The turning head of a pan-tilt mount needs a housing for its tilt servo. Datum: pan axis, on the drive horn's face.

- Horn below: 22 mm disc, 2 mm thick, 1.2 mm holes at y = ±9, central ring 7 mm across and 1 mm high. Its centre screw (3.2 mm head) is turned from above.
- Servo: case 12.1 mm wide, from z = 9.2 to 31.8 and back to x = 11.2. Tabs bear at x = -4.5; lower hole at z = 6.5.
- Cap at z = 32.05: M2 screws at y = ±8.8; 2 mm pegs, 1.6 mm long, at (3.6, 8.8) and (-3.6, -8.8).
- Bearing plate at x = 11.5, 12.6 mm wide: M2 screw at z = 4.2; conical sockets, 3.4 mm across, at y = ±4 beside it.
- A flat lead, 3.4 × 1.1 mm, runs down the +y side.
- A bracket swings 19 mm from the axis at z = 26.
- Loads: 0.147 N·m on either axis; 30 N down; a knock of 5 N along x at z = 49.5.
- 200 a year.

Everything starts from the horn face, so the body is printed upright on it, solid, in PLA. It is 23.5 mm across, with two rounded walls either side of a 12.6 mm slot for the servo.

The floor is 8.95 mm thick. Tapping screws come up through the horn's own holes into pilots 6.7 mm deep and carry 0.147 / 0.018 = 8 N each at stall. The knock tips the body about the disc's edge, 11 mm from the screws, and pulls each with 5 × 49.5 / 11 / 2 = 11 N, which is little for 6 mm of thread in PLA. A 7.2 mm seat centres the horn's ring. Its roof slopes at 45° and needs no support. Above it a 3.8 mm hole gives access to the centre screw.

The lower tab's screw needs length, so its pilot runs 10.2 mm and crosses that hole. The centre screw must therefore go in first.

The walls are 5.45 mm thick at the cap screws. Sockets take the cap's pegs, and two small cones locate the bearing plate. Two clips hold the lead, with sloped lower ends so that they print on the wall.

CAD program (CadQuery, mm):

```python
"""Main body."""

import cadquery as cq

M2_PILOT = 1.7
DISC_PILOT = 1.4
PLAY = 0.25  # a side, round a servo in its pocket
PUSH = 0.1  # a side, round a spigot in an upright printed seat; the seat prints small by about as much
LOCATE = 0.2  # a side, where a piece drops into a print
LEAD_IN = 0.4
BED_EDGE = 0.3  # chamfer of edges on the print bed, and of small mouths
SERVO_L = 22.6
SERVO_W = 12.1
SHAFT_OFFSET = 5.5  # from the middle of the case
TAB_SPAN = 32.2
TAB_PITCH = 28
HUB_D = 7
RIM_H = 1
DISC_SCREW_R = 9
POCKET_L, POCKET_W = SERVO_L + 2 * PLAY, SERVO_W + 2 * PLAY
BODY_D, WALL_END = 23.5, 9.2
LUG_BLEND, LUG_DROP = 1.5, 0.8  # blend at the root of the lug that carries the idler plate, and how far below the floor's upper face the lug ends
AXIS_H = 26  # tilt axis above the round horn
TAB_SEAT_X, IDLER_X = -4.5, 11.5
FLOOR_H = AXIS_H - SHAFT_OFFSET - POCKET_L / 2
BODY_H = FLOOR_H + POCKET_L
CAP_SCREW_Y = 8.8
LOWER_TAB_H = AXIS_H - SHAFT_OFFSET - TAB_PITCH / 2
ACCESS_D = 3.8  # way to the pan horn's centre screw
PEG_D, PEG_H, PEG_X, PEG_Y = 2, 1.6, 3.6, 8.8  # locate the cap
CONE_D, CONE_H = 3, 1  # locate the idler plate
PILOT_DEPTH, DISC_PILOT_DEPTH, CROSS_PILOT_DEPTH = 6.2, 6.7, 10.2
IDLER_LOW_H = 4.2
IDLER_SCREW_Y = 4
WIRE_D, WIRE_PITCH = 1.1, 1.15
LEAD_W = 2 * WIRE_PITCH + WIRE_D
CLIP_L, CLIP_H, CLIP_JAW, CLIP_ROOT, HOOK_H, HOOK_W = 6, 2.1, 1.2, 0.6, 0.6, 0.5  # printed clips; their hooks press 0.1 into a lead's outer wires
WALL_CLIP_TURN, WALL_CLIP_HEIGHTS = 55, (16, 25.5)  # on the back of the housing
BODY_PILOTS = [
    *[((0, way * CAP_SCREW_Y, BODY_H), (0, 0, -1), M2_PILOT, PILOT_DEPTH) for way in (1, -1)],
    *[((0, way * DISC_SCREW_R, 0), (0, 0, 1), DISC_PILOT, DISC_PILOT_DEPTH) for way in (1, -1)],
    ((IDLER_X, 0, IDLER_LOW_H), (-1, 0, 0), M2_PILOT, PILOT_DEPTH),
    ((TAB_SEAT_X, 0, LOWER_TAB_H), (1, 0, 0), M2_PILOT, CROSS_PILOT_DEPTH),  # on both sides of the way to the centre screw
]


def pilot_holes(pilots):
    """The room of pilot holes, each with its lead-in."""
    holes = cq.Workplane()
    for at, way, d, depth in pilots:
        at, way = cq.Vector(*at), cq.Vector(*way)
        holes = holes.union(cq.Solid.makeCylinder(d / 2, depth, at, way))
        holes = holes.union(cq.Solid.makeCone(d / 2 + BED_EDGE, d / 2, BED_EDGE, at, way))
    return holes


def lead_clip():
    """Two jaws that hook over a flat lead and pinch its edges. The lead lies on y = 0 and runs along z; one end slopes, to print on a wall."""
    half, hook = LEAD_W / 2, LEAD_W / 2 - HOOK_W
    slope = (
        cq.Workplane("YZ")
        .polyline([(-CLIP_ROOT, 0), (CLIP_H, 0), (CLIP_H, CLIP_H + CLIP_ROOT)])
        .close()
        .extrude(half + 2 * CLIP_JAW, both=True)
    )
    return (
        cq.Workplane("XY")
        .polyline([
            (half, -CLIP_ROOT), (half + CLIP_JAW, -CLIP_ROOT), (half + CLIP_JAW, CLIP_H), (hook + LEAD_IN, CLIP_H),
            (hook, CLIP_H - LEAD_IN), (hook, HOOK_H + HOOK_W), (half, HOOK_H),
        ])
        .close()
        .extrude(CLIP_L)
        .mirror("YZ", union=True)
        .cut(slope)
    )


def housing():
    """The round housing with the lug that carries the idler plate, blended at its root."""
    return (
        cq.Workplane("XY")
        .circle(BODY_D / 2)
        .extrude(FLOOR_H)
        .union(cq.Workplane("XY").box(BODY_D, POCKET_W, FLOOR_H, centered=(False, True, False)))
        .edges("|Z")
        .edges("<X")
        .fillet(LUG_BLEND)
        .cut(cq.Workplane("XY", origin=(IDLER_X, 0, 0)).box(BODY_D, 2 * BODY_D, FLOOR_H, centered=(False, True, False)))
    )


tab_end = AXIS_H - SHAFT_OFFSET - TAB_SPAN / 2 - PLAY
body = housing().cut(
    cq.Workplane("XY", origin=(WALL_END, 0, FLOOR_H - LUG_DROP))
    .box(BODY_D, BODY_D, LUG_DROP, centered=(False, True, False))
)

# Two rounded walls with the servo's slot between them
floor = cq.Workplane("XY", origin=(0, 0, FLOOR_H))
walls = (
    floor.circle(BODY_D / 2)
    .extrude(POCKET_L)
    .intersect(
        cq.Workplane("XY", origin=(0, 0, FLOOR_H))
        .box(2 * WALL_END, BODY_D + 2, POCKET_L, centered=(True, True, False))
    )
    .cut(
        cq.Workplane("XY", origin=(0, 0, FLOOR_H))
        .box(2 * BODY_D, POCKET_W, POCKET_L, centered=(True, True, False))
    )
    .faces(">Z")
    .edges("|X")
    .chamfer(LEAD_IN)
)
body = body.union(walls)

# Seat of the lower tab
body = body.cut(
    cq.Workplane("XY", origin=(TAB_SEAT_X - BODY_D, 0, tab_end))
    .box(BODY_D, POCKET_W, BODY_H, centered=(False, True, False))
).cut(
    cq.Workplane("XY", origin=(-WALL_END - BODY_D, 0, tab_end))
    .box(BODY_D, BODY_D, BODY_H, centered=(False, True, False))
)

# Seat of the horn's ring, roofed at 45 degrees, and the way to its centre screw
seat, deep, way_in = HUB_D / 2 + PUSH, RIM_H + LOCATE, ACCESS_D / 2
body = body.cut(
    cq.Workplane("XZ")
    .polyline([
        (0, 0), (seat + BED_EDGE, 0), (seat, BED_EDGE), (seat, deep), (way_in, deep + seat - way_in),
        (way_in, FLOOR_H - LEAD_IN), (way_in + LEAD_IN, FLOOR_H), (0, FLOOR_H),
    ])
    .close()
    .revolve(360, (0, 0), (0, 1))
)

# Sockets for the cap's pegs and cones for the idler plate
body = (
    body.copyWorkplane(cq.Workplane("XY", origin=(0, 0, BODY_H)))
    .pushPoints([(PEG_X, PEG_Y), (-PEG_X, -PEG_Y)])
    .cskHole(PEG_D + 2 * LOCATE, PEG_D + 2 * (LOCATE + BED_EDGE), 90, PEG_H + LEAD_IN)
)
for way in (1, -1):
    body = body.union(
        cq.Solid.makeCone(
            CONE_D / 2, CONE_D / 2 - CONE_H, CONE_H,
            cq.Vector(IDLER_X, way * IDLER_SCREW_Y, IDLER_LOW_H), cq.Vector(1, 0, 0),
        )
    )

# Clips that keep the tilt lead on the wall, clear of the bracket's sweep
for h in WALL_CLIP_HEIGHTS:
    body = body.union(
        lead_clip().translate((0, BODY_D / 2, h)).rotate((0, 0, 0), (0, 0, 1), WALL_CLIP_TURN - 90)
    )

result = body.cut(pilot_holes(BODY_PILOTS))
```
